A servo's motor and circuit board need a light rear cover, 3,000 a year, that keeps out dust and carries no drive load. Taking z = 0 as the flange's back and the case's middle as origin, in mm, it is held by 2.5 thread-forming screws at (±18.7, ±37.5), which reach z = −5.5, and must squeeze a 2 mm sponge seal to 1.3 round a 42.6 × 78.6 outline with R14.3 corners and ends crowned to R60.3. Inside are a 36.5 × 72.5 block with R11.25 corners and ends crowned to R57.25, down to z = −6, and a 27.7 motor at (−3.7, −19.8), whose terminals end at z = −46.8 and whose can may reach 80 °C. The leads leave through a split rubber grommet for a 12 hole in a 2 mm wall, centred at y = 24.5, z = −42.5 and pointing 45° up and back; nothing may pass z = −55, and the tool can have no slides.

With no drive load to carry, a moulded ABS cup with 2 mm walls is cheap and light. The walls have 0.5° of draft and everything opens along z, so two plain mould halves make it.

The lead hole is the exception. It lies square to a face slanted at 45°, and is drilled to 12 mm in a jig after moulding, which avoids a slide.

Four ears rise from the rim to z = 0, while the rim stops at z = −1.3. The ears therefore meet the flange first and set the seal's squeeze. Each has a 2 mm pilot for the 2.5 mm screw.

Two small ribs in each inside corner centre the housing on the block, with about 0.3 mm of play to each side. The back lies at z = −49.5, which leaves 0.7 mm behind the motor's terminals. The can passes about 1.2 mm from the side wall; at 80 °C that is the spot to watch in tests.

The part in FreeCAD (millimetres):

```python
"""Rear housing."""

import math
import FreeCAD as App
import Part
from FreeCAD import Vector


def polar(centre, length, angle):
    """The point at that length and angle from centre."""
    return centre[0] + length * math.cos(math.radians(angle)), centre[1] + length * math.sin(math.radians(angle))


def lean(height, angle):
    """How far a face with that draft leans over its height."""
    return height * math.tan(math.radians(angle))


LEAD_IN = 0.3  # the mouth is this much wider to each side, to let the block in
CASE_W, CASE_L, CASE_CORNER, CASE_CROWN = 42, 78, 14, 60
CORNER_X = CASE_W / 2 - CASE_CORNER
CORNER_Y = CASE_L / 2 - CASE_CROWN + math.sqrt((CASE_CROWN - CASE_CORNER) ** 2 - CORNER_X ** 2)
CROWN_ANGLE = math.degrees(math.acos(CORNER_X / (CASE_CROWN - CASE_CORNER)))  # where a corner runs into the crowned end
CASE_SCREW_PITCH = (37.4, 75)
CASE_SCREWS = [(x * CASE_SCREW_PITCH[0] / 2, y * CASE_SCREW_PITCH[1] / 2) for y in (1, -1) for x in (-1, 1)]
GASKET_GAP = 1.3
HOUSING_BACK, HOUSING_DRAFT, HOUSING_EDGE = -49.5, 0.5, 1.2
HOUSING_WALL, HOUSING_FILLET = 2, 0.7
GUIDE_D, GUIDE_H, GUIDE_ANGLES = 2, 0.5, (5, 85)  # two ribs in each corner centre the housing on the block inside
HOUSING_SLANT_Y, HOUSING_SLANT = 17.5, 45
BAND_OUT, BAND_BACK, EAR_D, EAR_BLEND, EAR_ROOT, EAR_PILOT = 0.3, -5.6, 5.2, 3.5, 0.65, 2
GROMMET_Y, GROMMET_HOLE = 24.5, 12  # the leads' plugs pass through it
GROMMET_PLANE = App.Placement(
    Vector(0, GROMMET_Y, HOUSING_BACK + lean(GROMMET_Y - HOUSING_SLANT_Y, HOUSING_SLANT)),
    App.Rotation(Vector(1, 0, 0), HOUSING_SLANT - 180))  # its z points out of the housing


def crowned(corner, inset):
    """An outline with that corner four times and crowned ends between.

    It is a list of arcs (x, y, radius, start, end), whose angles are those of the
    outward normal; a hollow arc has a negative radius. Straight lines join the arcs.
    """
    half = corner + [(0, CASE_L / 2 - CASE_CROWN, CASE_CROWN - inset, CROWN_ANGLE, 180 - CROWN_ANGLE)]
    half += [(-x, y, r, 180 - end, 180 - start) for x, y, r, start, end in reversed(corner)]
    return half + [(-x, -y, r, start + 180, end + 180) for x, y, r, start, end in half]


def case_outline(inset=0):
    """Straight sides, crowned ends and large corners, set in by inset."""
    return crowned([(CORNER_X, CORNER_Y, CASE_CORNER - inset, 0, CROWN_ANGLE)], inset)


def band_outline():
    """The case's outline, set out by BAND_OUT, with four ears blended in."""
    centre, ear = (CORNER_X, CORNER_Y), CASE_SCREWS[1]
    radius = CASE_CORNER + BAND_OUT
    reach = radius + EAR_BLEND
    across = ((ear[1] - centre[1]) - (ear[0] - centre[0])) / math.sqrt(2)
    low, high = [45 + math.degrees(math.asin((across + side * (EAR_D / 2 + EAR_BLEND)) / reach)) for side in (-1, 1)]
    return crowned([
        (*centre, radius, 0, low),
        (*polar(centre, reach, low), -EAR_BLEND, low, -45),
        (*ear, EAR_D / 2, -45, 135),
        (*polar(centre, reach, high), -EAR_BLEND, 135, high),
        (*centre, radius, high, CROWN_ANGLE),
    ], -BAND_OUT)


def drafted(d, tip, root, angle):
    """A round boss or core pin, d across at z = tip, that thickens toward z = root."""
    return Part.makeCone(d / 2 + lean(tip - root, angle), d / 2, tip - root, Vector(0, 0, root))


def tapered(outline, root, tip, angle):
    """The outline at z = root, extruded up or down to z = tip with that draft."""
    levels = ((0, root), (lean(abs(tip - root), angle), tip))

    def spots(arc, direction):
        """The arc's points in that direction, at root and tip."""
        return [Vector(*polar(arc[:2], arc[2] - inset, direction), z) for inset, z in levels]

    sides, rims = [], ([], [])
    for arc, following in zip(outline, outline[1:] + outline[:1]):
        x, y, r, start, end = arc
        first, middle, last = spots(arc, start), spots(arc, (start + end) / 2), spots(arc, end)
        onward = spots(following, following[3])
        sides.append(Part.makeLine(*first).revolve(Vector(x, y, 0), Vector(0, 0, 1), end - start))
        for rim, a, b, c in zip(rims, first, middle, last):
            rim.append(Part.Arc(a, b, c).toShape())
        if last[0].distanceToPoint(onward[0]) > 1e-6:
            sides.append(Part.Face(Part.makePolygon([last[0], onward[0], onward[1], last[1], last[0]])))
            for rim, a, b in zip(rims, last, onward):
                rim.append(Part.makeLine(a, b))
    ends = [Part.Face(Part.Wire(rim)) for rim in rims]
    return Part.makeSolid(Part.makeShell(sides + ends))


def housing_shell(inset, edge):
    """The housing's cup from its mouth back, outside (inset 0) or inside."""
    cup = tapered(case_outline(inset), -GASKET_GAP, HOUSING_BACK + inset, HOUSING_DRAFT)
    beyond = Part.makeBox(100, 100, 50, Vector(-50, -50, -inset))
    cup = cup.cut(beyond.transformed(GROMMET_PLANE.toMatrix()))
    to_slant = GROMMET_PLANE.inverse()
    back = [e for e in cup.Edges
            if abs(e.CenterOfMass.z - HOUSING_BACK - inset) < 0.01
            or abs(to_slant.multVec(e.CenterOfMass).z + inset) < 0.01]
    return cup.makeFillet(edge, back)


def housing_skin():
    """The housing's outside: cup, band and four ears, whose tops bear on the flange and limit the gasket's squeeze."""
    collar = tapered(case_outline(-2 * EAR_D), -GASKET_GAP, BAND_BACK, 1)  # a wide collar, blended in and then trimmed to band and ears
    ears = [drafted(EAR_D - 0.2, 0, -GASKET_GAP, 2).translated(Vector(x, y, 0)) for x, y in CASE_SCREWS]
    skin = housing_shell(0, HOUSING_EDGE).multiFuse([collar] + ears).removeSplitter()
    # the roots of cup and ears, not the collar's own rim
    roots = [e for e in skin.Edges
             if min(abs(e.CenterOfMass.z - z) for z in (BAND_BACK, -GASKET_GAP)) < 0.01
             and abs(e.Vertexes[0].X) < CASE_W / 2 + EAR_D
             and abs(e.Vertexes[0].Y) < CASE_L / 2 + EAR_D]
    skin = skin.makeFillet(EAR_ROOT, roots)
    band = band_outline()
    trim = tapered(band, -GASKET_GAP, HOUSING_BACK, HOUSING_DRAFT).fuse(tapered(band, -GASKET_GAP, 0, 1))
    return skin.common(trim.removeSplitter()).removeSplitter()


def housing_room():
    """The housing's inside, with its guide ribs and a lead-in for the block."""
    room = housing_shell(HOUSING_WALL, HOUSING_FILLET)
    for angle in GUIDE_ANGLES:
        x, y = polar((CORNER_X, CORNER_Y), CASE_CORNER - HOUSING_WALL - GUIDE_H + GUIDE_D / 2, angle)
        for side in (-1, 1):
            for end in (-1, 1):
                rib = drafted(GUIDE_D, -GASKET_GAP, HOUSING_BACK, HOUSING_DRAFT)
                room = room.cut(rib.translated(Vector(side * x, end * y, 0)))
    lead_in = tapered(case_outline(HOUSING_WALL - LEAD_IN), -GASKET_GAP, -GASKET_GAP - 1.5, 30)
    return room.fuse(lead_in).removeSplitter()


def ear_pilot():
    mouth = Part.makeCone((EAR_PILOT + 0.05) / 2, (EAR_PILOT + 0.5) / 2, 0.4, Vector(0, 0, -0.4))
    bore = Part.makeCone((EAR_PILOT - 0.05) / 2, (EAR_PILOT + 0.05) / 2, -0.4 - BAND_BACK, Vector(0, 0, BAND_BACK))
    return mouth.fuse(bore)


housing = housing_skin().cut(housing_room())
for x, y in CASE_SCREWS:
    housing = housing.cut(ear_pilot().translated(Vector(x, y, 0)))
grommet_hole = Part.makeCylinder(GROMMET_HOLE / 2, HOUSING_WALL + 1, Vector(0, 0, -HOUSING_WALL - 1))
housing = housing.cut(grommet_hole.transformed(GROMMET_PLANE.toMatrix()))

result = housing.removeSplitter()
Part.show(result)
```
